A conductor is needed between two solder lands in a rectifier, carrying 141 A RMS. Take the first land's centre as x = 0: it is a metal plate 11.5 mm square on top of a diode chip. The second is a copper island at x = 22 mm, 1.05 mm lower, running from x = 16 to 31. Between them lies copper at up to 1,600 V from this conductor, level with the lower land and ending at x = 12.5; pass at least 4 mm above it. Everything is covered with soft insulating gel, so stay within 7 mm of the lower land's height. Parts warm and cool from -40 to 110 °C, and the solder must survive that. The module maker uses 100,000 a year.

Copper strip of 11 x 1 mm gives 11 mm², or 13 A/mm² at 141 A. That is dense, but the strip is short and cooled at both feet. The 11 mm width just fits on the 11.5 mm plate.

Between the feet the strip rises into an arch. Its underside is 5.2 mm above the lower land, clear of the copper below, and its top is at 6.2 mm, inside the limit. The upright legs can also flex a little as the parts warm, which spares the solder.

The feet are flat over about 8.5 mm, and one stands 1.05 mm higher to meet the chip's plate. All bends have an inner radius of 1 mm, equal to the thickness, so a progressive die can trim and form the strip in one run.

The part in CadQuery (millimetres):

```python
"""Single jumper. From an AC island to the anode of a chip on the plus island."""

import cadquery as cq

CHIP_T = 0.35
BUFFER_T = 0.5
PLUS_CHIP_X = 13
SOLDER_T = 0.1  # counted only on the chip's two faces; the layer under each of the strip's feet is left out
CHIP_H = CHIP_T + 2 * SOLDER_T
ANODE_H = CHIP_H + BUFFER_T  # the step between a jumper's feet, each of which stands on one more layer
JUMPER_W, JUMPER_T, JUMPER_R, JUMPER_H, JUMPER_FOOT = 11, 1, 1, 5.7, 10
AC_FOOT_X = 35
FOOT_MID, ANODE_MID = JUMPER_T / 2, ANODE_H + JUMPER_T / 2
SINGLE_FEET = [(0, ANODE_MID), (AC_FOOT_X - PLUS_CHIP_X, FOOT_MID)]


def jumper_path(feet):
    """A strip that comes down on each foot and arches between them."""
    path = []
    for x, z in feet:
        left, right = x - JUMPER_FOOT / 2, x + JUMPER_FOOT / 2
        path += [(left, JUMPER_H), (left, z), (right, z), (right, JUMPER_H)]
    return path[1:-1]


path = jumper_path(SINGLE_FEET)
width = JUMPER_W
thickness = JUMPER_T
radius = JUMPER_R

# The strip's underside and top, half a thickness either side of the path
half = thickness / 2
sides = [0, 1, 1, -1, -1, 0]
under = [(x + s * half, z - half) for (x, z), s in zip(path, sides)]
over = [(x - s * half, z + half) for (x, z), s in zip(path, sides)]

strip = cq.Workplane("XZ").polyline(under + over[::-1]).close().extrude(width / 2, both=True)

# Bends: radius on the inside, radius + thickness on the outside
inside = [over[1], under[2], under[3], over[4]]
outside = [under[1], over[2], over[3], under[4]]
for corners, r in [(inside, radius), (outside, radius + thickness)]:
    for x, z in corners:
        strip = strip.edges(cq.selectors.NearestToPointSelector((x, 0, z))).fillet(r)

result = strip
```
